A finger of an air gripper turns on a fixed shaft and must not slide off its front end. This part closes that end and acts as the finger's front thrust face.

Datum: the plane where the thrust face must stand, 0.06 mm clear of the finger when it is pushed back.
- The hard shaft is 2.97 mm across and ends 1.40 mm in front of the datum, with a 0.3 mm chamfer.
- The finger's face has a 3 mm bore, opened to 3.6 mm by its countersink. The face is 3.5 mm in radius.
- The body's wall stands 2.57 mm in front of the datum.
- The part goes on from the front, after the finger and the shaft but before they enter the body, and need not come off. It carries only light sideways knocks, while the finger rubs on it through 20°, greased.
- Two per gripper, 12,000 a year.

The shaft's own end can set the position: I give the disc a socket exactly 1.4 mm deep and press it on until it bottoms, so nobody has to gauge the side play. The socket is 2.94 mm on a 2.97 mm shaft. That stretches it by about 1%, past yield, so I want a ductile steel; stainless 303 bears it and turns well from bar.

The thrust face is a flange 6.2 mm across and 0.8 mm thick. It covers the 3.6 mm countersink and stays within the finger's face. In front of it the disc steps down to 4.8 mm, which leaves 0.9 mm of wall round the socket. The whole is 2.2 mm thick, 0.37 mm short of the wall. A 1.3 mm hole through the middle lets the air out of the socket during pressing.

CAD program (FreeCAD, mm):

```python
"""Pivot disc. A thrust collar for the hub, pressed onto the lever shaft's end until its socket bottoms."""

import FreeCAD as App
import Part
from FreeCAD import Vector

disc_d, disc_t, disc_flange_d, disc_flange_t, disc_eye, disc_edge = 4.8, 2.2, 6.2, 0.8, 1.3, 0.15
disc_socket = 1.4
disc_socket_d = 2.94


def rims(part, d, *heights):
    """The round edges of that diameter at those heights."""
    return [e for e in part.Edges if isinstance(e.Curve, Part.Circle) and abs(2 * e.Curve.Radius - d) < 1e-3 and any(abs(e.Curve.Center.z - z) < 1e-3 for z in heights)]


disc = Part.makeCylinder(disc_flange_d / 2, disc_flange_t)
disc = disc.fuse(Part.makeCylinder(disc_d / 2, disc_t)).removeSplitter()
disc = disc.makeChamfer(disc_edge, rims(disc, disc_flange_d, disc_flange_t) + rims(disc, disc_d, disc_t))
disc = disc.cut(Part.makeCylinder(disc_eye / 2, disc_t + 2, Vector(0, 0, -1)))
socket = Part.makeCylinder(disc_socket_d / 2, disc_socket)
socket = socket.fuse(Part.makeCone(disc_socket_d / 2 + disc_edge, disc_socket_d / 2, disc_edge))
disc = disc.cut(socket).removeSplitter()

result = disc
Part.show(result)
```
